- Displaces the liquid that a pump meters to 16 outlets. It clears the chamber wall and slides through a fixed seal, so its own cross-section sets the dose.
- Dose: at least 7.2 ml in a 26 mm stroke, and at most 0.25 µl an outlet for each 0.01 mm motor step.
- Datum: the dry end face, z 0, which rests on the pump's slide. A 7.96 mm steel stem enters 11.5 mm here.
- Guide bush: bored 20.15 mm.
- Seal: O-ring of 2.5 mm section in a 24.2 mm gland. At full return it touches from z 44.4 to 47.2; the head with the seal is pushed on over the wet end.
- Chamber: at full advance its floor is at z 49.5, where it is 21.2 mm wide before a 1 mm corner radius.
- Loads: 140 N push at motor stall; on return about 31 N of suction and 13 N of seal friction.
- Wetted by water, salt buffers, detergent and 70% ethanol.
- Quantity: 400 a year.

Dose and stroke bracket the diameter. 7,200 / 26 = 277 mm² needs at least 18.8 mm, and 0.25 x 16 / 0.01 = 400 mm² allows at most 22.5 mm. At 20 mm the area is 314 mm²: 8.17 ml a stroke and 0.20 µl a step at each outlet. The O-ring is then squeezed from 2.5 to 2.1 mm, or 16%.

Alumina neither corrodes nor swells in these liquids, and dried salt hardly scratches it. The blank is pressed, turned green and fired, then ground, because firing shrinkage is too uneven for a metering diameter.

- **Length, 49 mm:** stops 0.5 mm short of the chamber floor. At full return the full diameter still reaches 0.6 mm past the seal.
- **Wet end:** a chamfer 1.2 mm long and 0.6 mm deep leads the seal on without cutting it.
- **Dry end:** a blind hole, 8.1 mm by 12 mm deep, leaves 0.07 mm round the stem for adhesive. It never reaches the seal, so no glue is wetted.

CAD program (CadQuery, mm):

```python
"""Piston."""

import cadquery as cq

PISTON_D = 20
PISTON_L = 49
PISTON_OUTLINE = [(PISTON_D / 2 - 0.5, 0), (PISTON_D / 2, 0.5), (PISTON_D / 2, PISTON_L - 1.2), (PISTON_D / 2 - 0.6, PISTON_L)]
STEM_SEAT = (8.1, 12)


def turned(*points):
    """A round body from its (radius, z) outline."""
    return cq.Workplane("XZ").polyline(points).close().revolve(360, (0, 0), (0, 1))


piston = (
    turned((0, 0), *PISTON_OUTLINE, (0, PISTON_L))
    .faces("<Z")
    .workplane(origin=(0, 0, 0))
    .hole(*STEM_SEAT)
)

result = piston
```
